Behind the front wall of a plastic battery module, this part must close the mouth of a metal bay against radio leakage and touch all four bay walls, with contacts at most 30 mm apart, while cooling air still flows out. Taking the centre of the wall's inner face as datum, the space is 58 wide and 36.5 high, and 13.5 x 6.5 windows through the 2 mm case walls are centred 16 back, at ±8 and ±24 across in top and bottom and at ±12.6 up in the sides; the bay lies 0.5 outside the case, which is 63 x 40.5 at its widest, and slides over the contacts from the rear. Air slots 29 high stand at -22.2 and -12.7 (7 wide) and 10.6 (10.8 wide), an 8.8 mm screw tower stands 7 back on the centreline, stop ribs begin 4.25 back at ±16, and a latch spring 9 high, centred 5 below the datum, swings in 6.7 from the right wall; 50,000 a year.

It has to be spring, earth path and grille at once, so I stamp it in a progressive die from 0.2 mm 301 stainless spring strip. Twelve fingers, one per window, are bent back from the edges of a flat plate. The widest spacing is 25.2 mm, on the sides.

The crowns stand 1.9 mm outside the case above and below, and 1.55 mm outside its widest line at the sides, so the bay presses them in 1.4 and 1.05 mm. With about 15.5 mm from plate to crown, that costs roughly 0.4 N a side finger and 3 x 193,000 x 0.2 x 1.05 / (2 x 15.5²) = 250 MPa. The skirts hold the roots of the other eight and leave about 12.1 mm free: up to 1.2 N a finger and 3 x 193,000 x 0.2 x 1.4 / (2 x 12.1²) = 550 MPa, still easy for this strip. The flank that the bay meets first rises at only 25°, and the tip dives back into its window so that it can't snag.

The plate has 42 holes of 3.2 x 4.2 mm behind the air slots and a notch for the latch spring. Short skirts above and below sit just ahead of the stop ribs and leave the middle free for the tower.

The part in CadQuery (millimetres):

```python
"""Finger shield. A perforated plate with twelve fingers, which stand free until the bay presses them in. Its skirts clear the tower.

The origin is the middle of the plate, 0.55 behind the brief's datum; x points forward; seen from the front, y points to the right and z up.
"""

from math import copysign, cos, radians, sin, tan
import cadquery as cq

LENGTH, WIDTH, HEIGHT, WALL = 390, 63, 40.5, 2
DRAFT = 1
SEAM = 25.5
FRONT_VENTS = ((-22.2, 7), (-12.7, 7), (10.6, 10.8))
MID = HEIGHT / 2
FINGER_X, FINGER_W, FINGER_PROUD = 372, 4, 2
FINGER_Y, FINGER_Z = (-24, -8, 8, 24), (-12.6, 12.6)
FINGER_LEAN, FINGER_SLOPE, FINGER_R = 8, 35, 1.8
FINGER_RAMP, FINGER_RAMP_L = 25, 5.7  # the flank that meets the bay's mouth is flatter, so that it can't lock
FINGER_DIVE, FINGER_TAIL = 60, 2  # the tip dives into its window
SHIELD_T, SHIELD_R, SKIRT, SHIELD_GAP = 0.2, 1.2, 3.5, 0.15
SHIELD_X = LENGTH - WALL - 0.55  # middle plane of the front plate
SHIELD_HOLE, SHIELD_HOLE_R, SHIELD_PITCH = (3.2, 4.2), 0.5, (3.8, 4.8)
SHIELD_COLUMNS = [y + (k - (n - 1) / 2) * SHIELD_PITCH[0]
                  for y, w in FRONT_VENTS for n in [round(w / SHIELD_PITCH[0])] for k in range(n)]
SHIELD_ROWS = [-11.5 + k * SHIELD_PITCH[1] for k in range(6)]
LATCH_X, LATCH_Z = 346, 15.3
LEAF_T = 0.91
LEAF_W = 9
LATCH_SWING = 7.5  # degrees
LATCH_ROOM = (LENGTH - LATCH_X) * tan(radians(LATCH_SWING)) + LEAF_T


def slope(height, angle=DRAFT):
    return abs(height) * tan(radians(angle))


LATCH_Y = WIDTH / 2 - WALL - slope(SEAM - LATCH_Z)  # the right wall's inner face, at the latch spring's height


def finger_steps():
    """A finger from the edge of the plate: (bend angle, inside radius, straight run after it); inward is positive."""
    angles = (90 - FINGER_LEAN, FINGER_LEAN - FINGER_SLOPE, FINGER_SLOPE + FINGER_RAMP, FINGER_DIVE - FINGER_RAMP)
    radii = (SHIELD_R, FINGER_R, FINGER_R, FINGER_R)
    crown = (FINGER_R + SHIELD_T / 2) * (cos(radians(FINGER_SLOPE - FINGER_RAMP) / 2) / cos(radians(angles[2]) / 2) - 1)
    flank = (WALL + FINGER_PROUD + SHIELD_GAP - SHIELD_T + crown) / sin(radians(FINGER_SLOPE))
    stem = (SHIELD_X - FINGER_X - flank * cos(radians(FINGER_SLOPE))) / cos(radians(FINGER_LEAN))
    cut = [(r + SHIELD_T / 2) * tan(radians(abs(a) / 2)) for a, r in zip(angles, radii)] + [0]
    runs = (stem, flank, FINGER_RAMP_L, FINGER_TAIL)
    steps = [(angles[k], radii[k], run - cut[k] - cut[k + 1]) for k, run in enumerate(runs)]
    return steps, SHIELD_GAP + stem * sin(radians(FINGER_LEAN)) + cut[0]


FINGER_STEPS, FINGER_INSET = finger_steps()
PLATE_Y, PLATE_Z = WIDTH / 2 - WALL - slope(SEAM - 5.5) - FINGER_INSET, MID - WALL - FINGER_INSET
SKIRT_RUN = SKIRT - SHIELD_R - SHIELD_T / 2
LATCH_NOTCH = (LATCH_Y - LATCH_ROOM - 0.3, LATCH_Z - MID, LEAF_W + 1.2)  # inner edge, middle, height


def make_strip(steps, t, width):
    """Bent strip that leaves the origin along +y and curls toward -x, its middle plane at z = 0."""
    # middle line as (x, y, heading): the start, then each bend's middle and end and the end of its run
    line = [(0, 0, radians(90))]
    for angle, r, run in steps:
        x, y, way = line[-1]
        bend = copysign(r + t / 2, angle)
        for turned in (way + radians(angle) / 2, way + radians(angle)):
            line.append((x + bend * (sin(turned) - sin(way)), y - bend * (cos(turned) - cos(way)), turned))
        x, y, way = line[-1]
        line.append((x + run * cos(way), y + run * sin(way), way))

    left = [(x - t / 2 * sin(way), y + t / 2 * cos(way)) for x, y, way in line]
    right = [(x + t / 2 * sin(way), y - t / 2 * cos(way)) for x, y, way in reversed(line)]
    strip = cq.Workplane("XY").moveTo(*left[0])
    for k in range(1, len(left), 3):
        strip = strip.threePointArc(left[k], left[k + 1]).lineTo(*left[k + 2])
    strip = strip.lineTo(*right[0])
    for k in range(1, len(right), 3):
        strip = strip.lineTo(*right[k]).threePointArc(right[k + 1], right[k + 2])
    return strip.close().extrude(width / 2, both=True)


finger = make_strip(FINGER_STEPS, SHIELD_T, FINGER_W)
skirt = make_strip([(*FINGER_STEPS[0][:2], SKIRT_RUN)], SHIELD_T, FINGER_Y[1] - FINGER_Y[0])

holes = (
    cq.Workplane("YZ")
    .pushPoints([(y, z) for y in SHIELD_COLUMNS for z in SHIELD_ROWS])
    .rect(*SHIELD_HOLE)
    .extrude(SHIELD_T, both=True)
    .edges("|X")
    .fillet(SHIELD_HOLE_R)
)
notch = (
    cq.Workplane("YZ")
    .center(LATCH_NOTCH[0] + 5, LATCH_NOTCH[1])
    .rect(10, LATCH_NOTCH[2])
    .extrude(SHIELD_T, both=True)
    .edges("|X")
    .fillet(0.5)
)
shield = cq.Workplane("XY").box(SHIELD_T, 2 * PLATE_Y, 2 * PLATE_Z).cut(holes).cut(notch)

for turn, edge, places in ((0, PLATE_Y, FINGER_Z), (90, PLATE_Z, FINGER_Y),
                           (180, PLATE_Y, FINGER_Z), (270, PLATE_Z, FINGER_Y)):
    strips = [finger.translate((0, edge, place)) for place in places]
    if places is FINGER_Y:
        strips += [skirt.translate((0, edge, sum(pair) / 2)) for pair in (places[:2], places[2:])]
    for strip in strips:
        shield = shield.union(strip.rotate((0, 0, 0), (1, 0, 0), turn))

result = shield
```
